Six cooling fans blow downward out of the floor of each fuel cell casing, close above the payload and the grass. Guard them against fingers, straps and stalks, and choke the air as little as you can.

Datum is the middle of the casing's floor, which is 260 × 364 mm. The fans are 92 mm square and 38 mm deep, with an 88 mm bore; their blades start about 8 mm above their underside. They sit at x = ±72 and y = −108, 0 and 108. Each is held by two M4 screws from below, at (+41.25, +41.25) and (−41.25, −41.25) from its middle, and the guard goes under the same screws. A frame crosses 6 mm below the fans, so guard and screw heads must fit in that. Each fan moves 2.6 m³ a minute. Outdoors; 60 guards a year.

Six separate wire guards would mean six parts to fit. One sheet under all six fans goes on with the twelve screws that are there anyway, and it ties the fans together.

It is 5052-H32, 1 mm thick, laser-cut to 252 × 358 mm, which keeps its edges inside the casing's. With the heads of button screws, 2.2 mm high, it takes 3.2 of the 6 mm below the fans.

Over each fan are fourteen slots, 4 mm wide at a 6 mm pitch, so the bars between them are 2 mm. The slots follow the round bore, from 41 mm long at the edge to 88 mm near the middle, and leave about 66% of it open. Their corners have a 1.5 mm radius.

Fingers set the slots' width. Eight slots of 8 mm would leave about 77% of the bore open, but ISO 13857 asks for 20 mm between an 8 mm slot and the danger, and the blades turn only about 9 mm above the sheet's underside. Even a 6 mm slot needs 10 mm. For a 4 mm slot 2 mm is enough. Whether a fingertip can still touch the blades is to be tested.

The screw holes are 4.5 mm, which allows for the fans' own tolerance. The sheet is anodised, since wet grass and exhaust air reach it.

CAD program (build123d, mm):

```python
"""Fan grille. Its origin is the middle of its underside, 39 mm below the casing's floor; z points up."""

import math
from build123d import *

CASE_W = 260
CASE_L = 364
FANS = [(x, y) for x in (-72, 72) for y in (-108, 0, 108)]
FAN_PITCH = 82.5
FAN_BORE = 88
FAN_SCREWS = [(x + s * FAN_PITCH / 2, y + s * FAN_PITCH / 2) for x, y in FANS for s in (-1, 1)]


def cut_out(plane, depth, *windows):
    """Cuts windows (x, y, width, height, corner radius) into the part being built, to both sides of a plane."""
    with BuildSketch(plane) as outline:
        for x, y, w, h, r in windows:
            with Locations((x, y)):
                RectangleRounded(w, h, r)
    extrude(outline.sketch, depth, both=True, mode=Mode.SUBTRACT)


def flat(length, width, t, r=2, holes=(), windows=()):
    """A cut blank along x, with round holes (d, x, y) and windows."""
    with BuildPart() as blank:
        with BuildSketch():
            RectangleRounded(length, width, r)
            for d, x, y in holes:
                with Locations((x, y)):
                    Circle(d / 2, mode=Mode.SUBTRACT)
        extrude(amount=t)
        if windows:
            cut_out(Plane.XY, t, *windows)
    return blank.part


GRILLE_T = 1

# ISO 13857: a slot of up to 4 mm needs only 2 mm to the blades
slots = [(x, y + v, round(2 * math.sqrt((FAN_BORE / 2) ** 2 - v * v)), 4, 1.5) for x, y in FANS for v in range(-39, 40, 6)]

result = flat(CASE_W - 8, CASE_L - 6, GRILLE_T, 6, [(4.5, x, y) for x, y in FAN_SCREWS], slots)
```
